- A heated element that melts through polypropylene straws and closes their ends, one after another.
- Two brass terminals hold it. Datum: midway between them, on their lower face.
- Terminal bores are 3.5 mm wide, 6.75 mm deep and centred 8.25 mm each side. A screw 3.5 mm above the datum presses the element against the bore's inner side.
- When lowered, the element meets 2.5 mm straws whose axes lie 18.8 mm below the datum. They move at 2 mm/s along the line joining the terminals.
- Allow 1 N sideways from a straw that has not yet melted.
- Working temperature: about 360 °C in still air. The supply holds a set current up to 10 A at 0.5 to 5 V, including leads.
- Needed: 1,000 a year, plus spares.

A plain U needs no joint in the hot zone and bends from one piece of wire. Stainless steel resists oxidation at 360 °C and has enough resistance to heat at a low voltage.

The legs stand 14 mm apart, against the inner sides of the bores, and reach 6.5 mm into them. The bend has a 7 mm radius, and its centre line reaches 22.5 mm down. That puts the wire's inner surface about 1.9 mm below the straw, so the straw cannot slip under it.

The diameter is 1 mm. Each leg takes half of the 1 N at 22.3 mm from its screw: 11 N·mm / 0.098 mm³, or about 114 MPa. A 0.5 mm wire would see eight times that and bend.

Between the screws lie 60 mm of wire. At about 1 µΩ·m hot, that is 0.076 Ω. A current of 7.3 A gives 4 W, estimated to hold the temperature and still to be tested.

CAD program (CadQuery, mm):

```python
"""Cutting wire."""

import cadquery as cq

WIRE_D, WIRE_X, WIRE_DROP, WIRE_GRIP = 1, 7, 22.5, 6.5

path = (
    cq.Workplane("XZ")
    .moveTo(-WIRE_X, WIRE_GRIP)
    .lineTo(-WIRE_X, WIRE_X - WIRE_DROP)
    .threePointArc((0, -WIRE_DROP), (WIRE_X, WIRE_X - WIRE_DROP))
    .lineTo(WIRE_X, WIRE_GRIP)
)

wire = (
    cq.Workplane("XY", origin=(-WIRE_X, 0, WIRE_GRIP))
    .circle(WIRE_D / 2)
    .sweep(path)
)

result = wire
```
